This rotor lifts water through a pool robot: at least 12 m³/h against about 0.1 bar, at 2,800 rpm, from a motor that gives 0.22 N m and at most 0.3. It turns clockwise seen from above and pushes upward, away from the motor. Take the tip of the upright shaft as datum. The last 16.5 mm of the shaft are 6 mm across, with one flat 2.5 mm from the axis, and its end is tapped M3. A round throat surrounds the rotor from 31 mm below the tip to 3 mm above, 66 mm across at its top and slightly wider below. The shaft's seal carrier, 26 mm across, ends 41.5 mm below the tip. Under depth pressure the shaft can shift sideways by a few tenths of a millimetre. Fine grit passes through; the water is at 5 to 45 °C. 100,000 a year.

The annulus between a 14 mm hub and the throat is 3,270 mm², so 12 m³/h needs 1.0 m/s. Three twisted blades stand at about 16 degrees at the tip and 42 at the hub. At the tip that is a lead of 58 mm per turn, or 2.7 m/s at 2,800 rpm, which leaves a margin for building pressure. Flow and pressure still have to be tested.

The blades end at 64 mm. The 1 mm gap covers the shaft's shift and lets grit pass.

From above each blade covers about 69 of its 120 degrees at the tip, and under 100 at the hub. The blades don't overlap, so two mould halves form them without slides. Glass-filled nylon keeps them stiff though they thin to 2 mm.

The bore has a flat and tapers to a close fit at its end. If only the last third of its length bears, 0.3 N m puts about 61 N/mm² on the flat's edge, as only one half of a single flat can push. Wet glass-filled nylon bears roughly 90 N/mm² at room temperature and less at 45 °C, so the margin is modest, and the seat has to be tested at 0.3 N m in warm water. A 2.5 mm web above it takes the M3 screw that holds the impeller down.

The model, in CadQuery:

```python
"""Impeller. z points up from the hub's lower end, which lies 16 below the shaft's tip."""

from math import cos, radians, sin, tan
import cadquery as cq

SEAT_DRAFT = 0.6
PINION_SEAT = 16
PINION_WEB = 2.5
IMPELLER_SEAT = (6, 2.5)
THROAT_D = 66
TIP_GAP = 1


def peg(d, a, b, draft=0):
    """A round post or hole of diameter d at level a; draft narrows it toward b."""
    plane = cq.Plane(origin=(0, 0, 0), xDir=(cos(1), sin(1), 0), normal=(sin(1), -cos(1), 0))
    end = d / 2 - abs(b - a) * tan(radians(draft))
    return (
        cq.Workplane(plane)
        .polyline([(0, a), (d / 2, a), (end, b), (0, b)])
        .close()
        .revolve(360, (0, 0, 0), (0, 1, 0))
    )


HUB_D, HUB_H = 14, PINION_SEAT + PINION_WEB


def blade(under=False):
    """One twisted blade along +x, or the room under its middle face."""
    def section(half, rise, thick):
        low, high = HUB_H / 2 - rise, HUB_H / 2 + rise
        if under:
            return [(-half, -20), (half, -20), (half, high), (-half, low)]
        return [(-half, low - thick), (half, high - thick), (half, high + thick), (-half, low + thick)]
    return (
        cq.Workplane("YZ", origin=(4, 0, 0))
        .polyline(section(5, 6, 1.8))
        .close()
        .workplane(offset=THROAT_D / 2 - 4)
        .polyline(section(22, 6.2, 1))
        .close()
        .loft(ruled=True)
    )


d, flat = IMPELLER_SEAT

impeller = peg(HUB_D, 0, HUB_H, SEAT_DRAFT)

root = blade(True).intersect(peg(HUB_D + 0.5, HUB_H, 0, SEAT_DRAFT))
vane = blade().union(root).intersect(peg(THROAT_D - 2 * TIP_GAP, 0, HUB_H))
for k in range(3):
    impeller = impeller.union(vane.rotate((0, 0, 0), (0, 0, 1), 120 * k))

seat = (
    cq.Workplane("XY")
    .center((flat + 0.16 - d) / 2, 0)
    .rect(d + flat + 0.16, 2 * d)
    .extrude(PINION_SEAT, taper=0.55)
    .intersect(peg(d + 0.32, 0, PINION_SEAT, 0.55))
)
impeller = (
    impeller.cut(seat)
    .cut(peg(3.4, 0, HUB_H + 1))
    .cut(peg(d + 2.1, -0.5, 0.6, 45))
)

result = impeller
```
